A hand-pushed slitter rolls on an anodised aluminium track, and the push on its high handle tries to lift its trailing end; this part hooks under the track's bead and holds that end down as it slides along. It mounts on a flat carriage wall with two M5 threads 30 mm apart: measured from their line, the wall ends 9 mm further down, and the track's flank, 6.5 mm off the wall, has a groove 4 mm wide and 2.5 mm deep, its edges rounded to 0.4 mm, centred 17 mm down, while a roller's rim begins 28 mm to the right of the threads' middle. The pull is 80 N x 151 / 88 = 137 N, from the handle's height and the distance to the leading rollers; the slitter is rolled on from the track's end, in rain and grit, and 2,000 keepers are needed a year.

The keeper slides on an anodised track that should not be scored or need oil, so it is acetal. At 2,000 a year it is sawn from flat bar and milled, without a mould.

A plate 50 x 25 x 5 mm lies on the wall, and along its lower edge a toe 3 mm thick reaches 8.5 mm from the wall. That puts it 2 mm into the groove, with 0.5 mm of play above, below and at the groove's floor, so it touches only when the carriage lifts. The 5 mm plate itself clears the track's flank by 1.5 mm.

The toe's upper face slopes away at 10 degrees over the last 8 mm at each end, which guides it into the groove from the track's end. The flat part is 34 mm long: 137 / (34 x 1.6) = 2.5 MPa on the contact, as the groove's rounded edge takes 0.4 of the 2 mm, and about 7 MPa in bending at the toe's root. A length of 50 mm leaves 3 mm to the roller.

CAD program (build123d, mm):

```python
"""Keeper. The push on the handle would lift the trailing end: this toe holds it down under the track's bead.

The origin lies on the wall, midway between the two threads; y points down, and z away from the wall.
"""

from math import radians, tan
from build123d import *

M5 = 5
M6 = 6
M8 = 8
M10 = 10
M16 = 16
CLEARANCE = {M5: 5.5, M6: 6.6, M8: 9, M10: 10.5, M16: 16.5}
TRACK_RADIUS = 3
UNDERCUT_AT = -3
UNDERCUT_WIDTH = 4
UNDERCUT_DEPTH = 2.5
BEARINGS = {3200: (10, 16, 30, 14), 688: (8, 10.6, 16, 5)}  # bore, inner ring, outside and width, to ISO 15
ROLLER_D = 22
ROLLER_BEARING = BEARINGS[688][3]
ECCENTRIC_SHOULDER = 7
ROLLER_AT = ECCENTRIC_SHOULDER + ROLLER_BEARING / 2
KEEPER_LENGTH = 50
KEEPER_SCREW_PITCH = 30
KEEPER_HEIGHT, KEEPER_THICK, KEEPER_PLAY = 25, 5, 0.5
KEEPER_LEAD, KEEPER_LEAD_ANGLE = 8, 10


def outline(*corners):
    """A polygon whose corners with a third number are rounded to that radius."""
    with BuildSketch() as sketch:
        Polygon(*[corner[:2] for corner in corners], align=None)
        for u, v, *radius in corners:
            if radius:
                fillet(sketch.vertices().sort_by_distance((u, v, 0))[0], radius[0])
    return sketch.sketch


AXLE_AT = TRACK_RADIUS + ROLLER_D / 2
KEEPER_END = AXLE_AT - UNDERCUT_AT + UNDERCUT_WIDTH / 2 - KEEPER_PLAY
KEEPER_TOE, KEEPER_REACH = UNDERCUT_WIDTH - 2 * KEEPER_PLAY, ROLLER_AT - TRACK_RADIUS + UNDERCUT_DEPTH - KEEPER_PLAY

land = (KEEPER_LENGTH / 2 - KEEPER_LEAD, KEEPER_END - KEEPER_TOE)
toe = [land, (KEEPER_LENGTH / 2, land[1] + KEEPER_LEAD * tan(radians(KEEPER_LEAD_ANGLE))), (KEEPER_LENGTH / 2, KEEPER_END)]
with BuildPart() as keeper:
    with Locations((0, KEEPER_END)):
        Box(KEEPER_LENGTH, KEEPER_HEIGHT, KEEPER_THICK, align=(Align.CENTER, Align.MAX, Align.MIN))
    extrude(outline(*toe, *[(-x, y) for x, y in toe[::-1]]), KEEPER_REACH)
    with GridLocations(KEEPER_SCREW_PITCH, 0, 2, 1):
        Hole(CLEARANCE[M5] / 2)

result = keeper.part
```
